When a small tractor's rear axle rises 25 mm, a rubber buffer on each side must stop it. This part holds the buffer to the chassis.

- The buffer is 30 mm in diameter and 30 long, with an M8 stud 20 long on top. It hangs over the axle tube, with its upper face 282.5 mm above the floor.
- The chassis side member is a vertical steel plate whose inner face is 23 mm outboard of the buffer's axis. It is solid beside the buffer's upper face and for 55 mm above it, where a 24 mm hole for a brake hose begins.
- Load: 3.6 kN upward, half the axle's load, as when a spring has broken.
- Spring clamps rise to 265 mm above the floor, 24 mm inboard of the buffer's axis.
- Road dirt and water.
- 300 a year.

With 3.6 kN only 23 mm from the side member, a plain shelf is enough: 83 N m at the weld. A plate 60 mm long and 10 thick has a section modulus of 1,000 mm³ there, so the stress is 83 N/mm². S355 carries that without a gusset.

It is laser cut as a rectangle, 43 by 60 mm, and welded to the side member by one long edge. It reaches 20 mm inboard of the buffer's axis, so the rubber's whole 30 mm face is backed. It lies above the spring clamps at full travel.

The hole is tapped M8 right through. The stud gets 10 mm of thread and needs no nut, and a worn buffer unscrews from below.

The part in CadQuery (millimetres):

```python
"""Bump bracket. The origin is on the buffer's axis at its upper face, 282.5 above the floor; x points outboard to the side member, z up.
MEMBER_X and BUMP_X are measured from the tractor's middle."""

import cadquery as cq

PLATE_T = 10
MEMBER_X = 335
BUMP_X = 312

result = (
    cq.Workplane("XY")
    .moveTo(-20, -30)
    .lineTo(MEMBER_X - BUMP_X, -30)
    .lineTo(MEMBER_X - BUMP_X, 30)
    .lineTo(-20, 30)
    .close()
    .moveTo(0, 0)
    .circle(8 / 2)
    .extrude(PLATE_T)
)
```
